Twenty-four round-bottomed glass tubes, 11, 13 or 15 mm across, must stand upright below 24 fixed outlets in a solvent-wet tank. This plate carries them, about 4 N when full; a shelf higher on the same posts, changed to suit the tube and with holes 0.5 mm wider than it, keeps them upright. From the rack's middle, with y to the rear, the rear tubes stand at y = 17, every 20 mm from x = -110 to 110; the front ones at y = -17, every 20 mm from 15.5 to 115.5 on each side. The plate slides on 10 mm posts at (-118, 2), (0, -27) and (118, 2) and rests on 16 mm clips round them. The tank is 257 x 97 mm inside, with corners about R7 in front and R17 behind. An outlet head reaches in to x = 121 at y = -33, 19.6 mm across, and the plate must pass it. Make 500 a year.

The plate has to hold three tube sizes by their round ends, so each place gets a shallow spherical dimple rather than a fitted hole. At R6 and 1.2 mm deep it is 7.2 mm across: an 11 mm tube sits on its bottom, while 13 and 15 mm tubes centre on its rim.

PTFE withstands the solvents. Routing from 6 mm sheet makes outline, holes and dimples in one set-up, and leaves 4.8 mm under each tube.

The 10.5 mm post holes give 0.5 mm of play for easy sliding, yet the clips still overlap the plate by 2.75 mm. The 252 x 92 mm outline has R14 rear corners to suit the tank, and a notch from x = 117.5 and forward of y = -19.5 that clears the head by over 3 mm.

The model, in OpenSCAD:

```openscad
// Dimple plate.

$fn = 96;
eps = 0.01;

PITCH = 20;
ROW_Y = 17;
PER_ROW = 12;
MIDDLE_GAP = 31;
HALF_ROW = PER_ROW / 2;
ROWS = [  // x of the first port, y, count
    [-MIDDLE_GAP / 2 - (HALF_ROW - 1) * PITCH, -ROW_Y, HALF_ROW],
    [MIDDLE_GAP / 2, -ROW_Y, HALF_ROW],
    [-(PER_ROW - 1) / 2 * PITCH, ROW_Y, PER_ROW]
];
PORTS = [for (row = ROWS) for (i = [0 : row[2] - 1]) [row[0] + i * PITCH, row[1]]];
PLATE_L = 252;
PLATFORM_W = 92;
PLATE_R = 4;
PLATE_REAR_R = 14;
NOTCH_X = 117.5;  // passes the outlet's head, on which a rack that is the wrong way round stops
NOTCH_Y = -19.5;
DIMPLE_T = 6;
DIMPLE_R = 6;
DIMPLE_DEPTH = 1.2;
POST_HOLE = 10.5;
POSTS = [[-118, 2], [0, -27], [118, 2]];  // the rack is lifted by the two end posts, in line with its weight

// The dimple plate's outline as [x, y, radius], clockwise from the rear right, notched at the front right.
function plate_corners() =
    let (x = PLATE_L / 2, y = PLATFORM_W / 2)
    [
        [x, y, PLATE_REAR_R],
        [x, NOTCH_Y, PLATE_R],
        [NOTCH_X, NOTCH_Y, PLATE_R],
        [NOTCH_X, -y, PLATE_R],
        [-x, -y, PLATE_R],
        [-x, y, PLATE_REAR_R]
    ];

function xy(p) = [p[0], p[1]];
function unit(v) = v / norm(v);

// The arc that rounds the square corner p, between its neighbours before and after.
function corner_arc(before, p, after) =
    let (
        r = p[2],
        u = unit(xy(before) - xy(p)),
        v = unit(xy(after) - xy(p)),
        centre = xy(p) + r * (u + v),
        steps = $fn / 4
    )
    [for (i = [0 : steps]) let (a = 90 * i / steps) centre - r * (v * cos(a) + u * sin(a))];

module rounded(points) {
    n = len(points);
    polygon([
        for (i = [0 : n - 1])
            each corner_arc(points[(i + n - 1) % n], points[i], points[(i + 1) % n])
    ]);
}

// The cap of a sphere, with its lowest point at the origin.
module dimple() {
    height = DIMPLE_DEPTH + eps;
    angle = acos((DIMPLE_R - height) / DIMPLE_R);
    steps = 5;
    rotate_extrude($fn = 32)
        polygon([
            for (i = [0 : steps])
                let (a = angle * i / steps)
                [DIMPLE_R * sin(a), DIMPLE_R * (1 - cos(a))],
            [0, height]
        ]);
}

module plate() {
    difference() {
        linear_extrude(DIMPLE_T)
            difference() {
                rounded(plate_corners());
                for (p = POSTS)
                    translate(p)
                        circle(d = POST_HOLE);
            }

        for (p = PORTS)
            translate([p[0], p[1], DIMPLE_T - DIMPLE_DEPTH])
                dimple();
    }
}

plate();
```
